When a robot turns on its base, its cable bundle winds up like a clock spring on the base's floor. This part is what it winds onto. Heights z are from the base's mounting plane; x 0, y 0 is the turning axis.

- It is carried by an upright steel plate, 6 mm thick, whose face is at y −12. Two M6 screws come through it at x −61 and −44, z 51.
- The bundle is 29 mm thick, with its middle at z 22. It passes along that face, between plate and part, and also wraps round the part's outside. From x −56 it climbs along the face, its middle on a 56 mm radius, to a tie on the plate at x −25, z 32.
- The bundle should bend as gently as the room allows, and slide without wear or sharp edges, through ±170° at every swing.
- Floor at z 6, greased. Free room up to z 110 and out to 150 mm from the axis.
- The bundle pushes with about 50 N.
- Needed: 400 a year.

Cable sleeve has to slide on this part for years, so I make it of acetal, which is smooth and needs no lubrication. At 400 a year it is milled from a block of 64 × 93 × 52 mm.

Below z 41 it is a round post of 63 mm diameter. Its near side is 29.5 mm from the steel plate, just enough for the 29 mm bundle. Above z 41 the block stays whole, 20 mm thick, and bridges over the bundle to the plate. There the two M6 threads go 21 mm deep, since plastic needs long threads.

The underside is at z 9, so it clears the floor by 3 mm. The passage is 32 mm high and leaves 4.5 mm over the bundle where that lies level.

At the passage's end at x −36 the bundle is already climbing: its upper side runs 41.5 mm from the centre of its bend (x −56, z 78). A square lower edge on the bridge would be 42.1 mm from that centre and press 0.6 mm into the sleeve, so this edge has a 5 mm radius, which leaves 1.2 mm of air. The bridge's lower edges at x −100 and y 81 have the same radius. The post stands only 0.5 mm inside these three edges, so it runs up into the rounding. The post's foot has a 2 mm radius, and the bridge's lower edge at the plate 0.5 mm.

A post radius of 31.5 mm is tight for a bundle this thick. A larger post would take room from the spiral, so I keep it and ask for a life test.

The part in OpenSCAD (millimetres):

```openscad
// Spiral shoe.

$fn = 96;
eps = 0.01;

PITCH = 1;  // of the M6 screws
DRILL_POINT = 140;
CARRIER_FACE = -12;
TRUNK = 14.5;  // half the thickness of all that passes axis 1

// the spiral winds up on a round shoe, which bridges the harness beside the carrier's toe
SHOE_D = 64;
SHOE_FOOT = 9;
SHOE_BRIDGE = 41;
SHOE_TOP = 61;
SHOE_AT = [-68, CARRIER_FACE + 2 * TRUNK + SHOE_D / 2];
SHOE_SCREWS = [for (x = [-61, -44]) [x, (SHOE_BRIDGE + SHOE_TOP) / 2]];
SHOE_BACK = SHOE_AT[1] + SHOE_D / 2;

BRIDGE_ROUND = 5;   // radius of the bridge's free lower edges
PLATE_ROUND = 0.5;  // of its edges at the plate
FOOT_ROUND = 2;     // of the post's foot


// A tapped hole from z = 0 upward, with its drilled end.
module tapped(size, deep) {
    drill = size - PITCH;
    drill_deep = deep + 2.5 * PITCH;
    rotate_extrude()
        polygon([
            [0, -eps],
            [size / 2, -eps],
            [size / 2, deep],
            [drill / 2, deep],
            [drill / 2, drill_deep],
            [0, drill_deep + drill / 2 / tan(DRILL_POINT / 2)]
        ]);
}

// The bridge seen from the plate, drawn in by inset at its sides and bottom.
module bridge_outline(inset = 0) {
    middle = SHOE_BRIDGE + BRIDGE_ROUND;
    hull() {
        for (side = [-1, 1])
            translate([side * (SHOE_D / 2 - BRIDGE_ROUND), middle])
                circle(BRIDGE_ROUND - inset);
        translate([inset - SHOE_D / 2, middle])
            square([SHOE_D - 2 * inset, SHOE_TOP - middle]);
    }
}

// The bridge's body, with its sides and bottom rounded toward the plate.
module bridge_blank() {
    hull()
        for (a = [0 : 7.5 : 90])
            translate([SHOE_AT[0], SHOE_BACK, 0])
                rotate([90, 0, 0])
                    linear_extrude(SHOE_BACK - CARRIER_FACE - PLATE_ROUND * (1 - sin(a)))
                        bridge_outline(PLATE_ROUND * (1 - cos(a)));
}

// What rounds the bridge's lower edge at the back.
module back_round() {
    translate([SHOE_AT[0] - SHOE_D / 2 - 1, SHOE_BACK - BRIDGE_ROUND, SHOE_BRIDGE + BRIDGE_ROUND])
        rotate([90, 0, 90])
            linear_extrude(SHOE_D + 2)
                difference() {
                    translate([0, -BRIDGE_ROUND - 1])
                        square([BRIDGE_ROUND + 1, BRIDGE_ROUND + 1]);
                    circle(BRIDGE_ROUND);
                }
}

module bridge() {
    difference() {
        bridge_blank();
        back_round();  // the climbing harness would meet a square edge here
        for (spot = SHOE_SCREWS)
            translate([spot[0], CARRIER_FACE, spot[1]])
                rotate([-90, 0, 0])
                    tapped(6, 21);
    }
}

module post() {
    r = (SHOE_D - 1) / 2;
    high = SHOE_BRIDGE + 2 * BRIDGE_ROUND - SHOE_FOOT;
    translate([SHOE_AT[0], SHOE_AT[1], SHOE_FOOT])
        rotate_extrude($fn = 192)
            hull() {
                square([r - FOOT_ROUND, high]);
                translate([r - FOOT_ROUND, FOOT_ROUND])
                    circle(FOOT_ROUND, $fn = 96);
                translate([0, FOOT_ROUND])
                    square([r, high - FOOT_ROUND]);
            }
}

union() {
    bridge();
    // the post runs up into the rounded edges
    post();
}
```
